Two polyurethane air hoses, each 10 mm thick and 0.5 mm apart, run side by side past a robot's elbow and must slide to and fro in a holder as the arm moves, several times a minute over two shifts. The holder is a ring that opens in two halves; closed, it has a 38 mm bore and is 16 mm wide, and its middle is the datum. On both sides the hoses bend away in changing directions. Dust and water are always present. Make 400 a year.

Hoses that slide and bend all day wear through on sharp edges, so the bush may have only blunt ones in their way. Its bore is narrowest in the middle, 24 mm over a length of 8 mm, and opens to 35 mm at both ends, about 19° to each side. Left unrounded, each cone would meet the end face in a corner of 109°, and a hose that leaves at more than 19° could rub on it. Both corners therefore have a radius of 1.5 mm; it takes 1.1 mm of the end face's 1.5 mm, and widens the mouths from 35 to 37 mm. The two hoses need 20.5 mm, so 3.5 mm remain and dust is unlikely to jam them. The whole bush is 40 mm long, which spreads the bend over the cones.

Acetal slides well on polyurethane without grease, takes up hardly any water, and turns cleanly from rod. Outside, a groove of 38 mm diameter and 16.6 mm width takes the holder's ring. The 44 mm collars beside it stop the bush from moving along with the hoses. As the ring opens, the bush can be one closed piece and needs no screws of its own.

The model, in CadQuery:

```python
"""Hose bush."""

import cadquery as cq

BUSH_D = 44
BUSH_L = 40
MOUTH_D, MOUTH_R = 35, 1.5  # where cone and end face would meet, and the radius that keeps the hoses off that corner
# (diameter, z) corners
HOSE_BUSH = [(MOUTH_D, -BUSH_L / 2), (BUSH_D - 6, -BUSH_L / 2), (BUSH_D, 3 - BUSH_L / 2), (BUSH_D, -8.3), (BUSH_D - 6, -8.3), (BUSH_D - 6, 8.3), (BUSH_D, 8.3),
             (BUSH_D, BUSH_L / 2 - 3), (BUSH_D - 6, BUSH_L / 2),
             (MOUTH_D, BUSH_L / 2), (24, 4), (24, -4)]

result = (
    cq.Workplane("XZ")
    .polyline([(d / 2, z) for d, z in HOSE_BUSH])
    .close()
    .revolve(360, (0, 0, 0), (0, 1, 0))
    .edges("%CIRCLE")
    .filter(lambda e: abs(e.radius() - MOUTH_D / 2) < 0.01)
    .fillet(MOUTH_R)
)
```
